- Purpose: keep a robot's battery pack in place across its width and off the chassis plate.
- The pack is 192 × 100 × 69 mm, weighs 2.6 kg and has a soft sleeve and edges rounded to 3 mm.
- The chassis under it is flat and may get wet.
- A cover, screwed to the chassis, comes down over pack and tray and presses them down. Inside it is 104 mm wide at 14 mm above the chassis, and wider below. At its foot it is 197 mm long.
- The robot is carried and may be set down on its side, with shocks of 3 g.
- 1,500 a year, without press tools.

The cover already holds the pack down, so the tray needs no fastening of its own. It only has to stop the pack sliding and keep its sleeve off a wet plate. A folded channel does that: 1.5 mm aluminium, laser-cut and bent twice, 192 mm long like the pack.

The width is tight. Inside it is 100.6 mm, 0.3 mm of play on each side of the pack. Outside it is 103.6 mm, which leaves 0.2 mm a side in the cover at the top of the walls. A thicker sheet of 2 mm would not go in.

The walls stand 14 mm high. On its side at 3 g the pack pushes with 77 N. Its middle lies higher than the wall, so it bears on the wall's upper edge; if all of it acts there, 13.5 mm up, that bends the root to about 14 MPa. The inner bend radius is 1.5 mm, so the pack's 3 mm edges clear it and the sleeve doesn't chafe there. If the walls' upper edges were sharp, a shock on the side could press them through the sleeve and short the cells, so they are rounded to 0.5 mm on the flat blank, before it is bent. The ends stay open, and water can run out.

CAD program (OpenSCAD, mm):

```openscad
// Battery tray.

$fn = 96;

BATTERY = [192, 100, 69];
TRAY_T = 1.5;
EDGE_R = 0.5;  // on the walls' upper edges, where the pack's soft sleeve leans
SIDES = [1, -1];

TRAY_H = 14;
CLEARANCE = 0.3;  // between the battery and each wall
INNER_W = BATTERY[1] + 2 * CLEARANCE;
eps = 0.01;

// A section from height bottom to top, with its two lower corners rounded.
module trough(width, bottom, top, radius) {
    hull() {
        for (side = SIDES)
            translate([side * (width / 2 - radius), bottom + radius])
                circle(r = radius);
        translate([-width / 2, bottom + radius])
            square([width, top - bottom - radius]);
    }
}

// The section (x, z) of the bent sheet; the inner radius is one thickness.
module bent() {
    difference() {
        trough(INNER_W + 2 * TRAY_T, 0, TRAY_H, 2 * TRAY_T);
        trough(INNER_W, TRAY_T, TRAY_H + eps, TRAY_T);
    }
}

module tray() {
    rotate([90, 0, 0])
        linear_extrude(height = BATTERY[0], center = true)
            offset(r = EDGE_R)
                offset(delta = -EDGE_R)
                    bent();
}

tray();
```
